Presses a toothed belt into the grooved carrier of a linear slide, so that the slide moves with the belt.

- Datum: the middle of the belt where it is held.
- Belt: 15 mm wide. Its flat back stands 0.19 mm proud of the carrier's face.
- The carrier has two M3 threads, 13.2 mm above and below the datum.
- The carrier's grooves take the belt's pull, 210 N at peak, reversing. This piece keeps the teeth from climbing out.
- Room: surfaces of other parts lie 17 mm above and below the datum. Along the belt, two guide carriages stand 30.6 mm apart. From the carrier's face it is 10 mm to the next part, screw heads included.
- Indoors, dry.
- 300 a year.

The grooves carry the pull, so this piece only has to stay flat between two screws. A plain plate does that: 2 mm S235, laser-cut, tumbled and zinc plated.

If the whole 210 N tried to lift the belt, the plate would see 210 x 26.4/4 = 1,390 N·mm at its middle. The section there is 28 x 2 mm, so the stress is 1,390/18.7 = 74 MPa, well under yield.

It is 28 mm long, which leaves 1.3 mm to each carriage and covers as many teeth as the gap allows. Its height is 32.6 mm, 0.7 mm clear above and below. Two 3.4 mm holes lie at ±13.2 mm, outside the belt's edges at ±7.5 mm. Corners are rounded to 2 mm.

The face needs no step. The belt stands 0.19 mm proud, so a flat plate pulled down to the carrier squeezes it by that much.

CAD program (build123d, mm):

```python
"""Belt grip, drawn lying flat: x runs along the belt, y is the brief's up, and z = 0 is the face toward the carrier, with the origin over the middle of the belt."""

from build123d import *

CARRIER_L = 28
CARRIER_SCREW = 13.2
GRIP_T = 2
METRIC = {3: (0.5, 2.5, 3.4, 6.5, 5.5, 5.7, 2.5), 4: (0.7, 3.3, 4.5, 8.5, 7, 7.6, 3), 5: (0.8, 4.2, 5.5, 10, 8.5, 9.5, 4),
          6: (1, 5, 6.6, 11, 10, 10.5, 5), 8: (1.25, 6.8, 9, 15, 13, 14, 6)}
PX = (1, 0, 0)
PY = (0, 1, 0)
PZ = (0, 0, 1)
BOTH = (-1, 1)
CUT = Mode.SUBTRACT
HANG = (Align.CENTER, Align.CENTER, Align.MAX)


def spot(point, way=PZ, along=None):
    """A place on a face whose outward normal is way."""
    return Plane(point, x_dir=along or (PY if abs(Vector(way).X) > 0.9 else PX), z_dir=way).location


def spots(points, way=PZ, along=None):
    return [spot(point, way, along) for point in points]


def pad(width, height, corner, thick, at=(0, 0, 0), way=PZ, mode=Mode.ADD):
    """A boss or window with round corners."""
    with BuildSketch(Plane(spot(at, way))) as outline:
        RectangleRounded(width, height, corner)
    extrude(outline.sketch, thick, dir=way, mode=mode)


def drill(places, d, depth):
    with Locations(*places):
        Cylinder(d / 2, depth, align=HANG, mode=CUT)


def clearance(places, size, depth):
    drill(places, METRIC[size][2], depth)


with BuildPart() as grip:
    pad(CARRIER_L, 32.6, 2, GRIP_T)
    clearance(spots([(0, side * CARRIER_SCREW, GRIP_T) for side in BOTH]), 3, GRIP_T)

result = grip.part
```
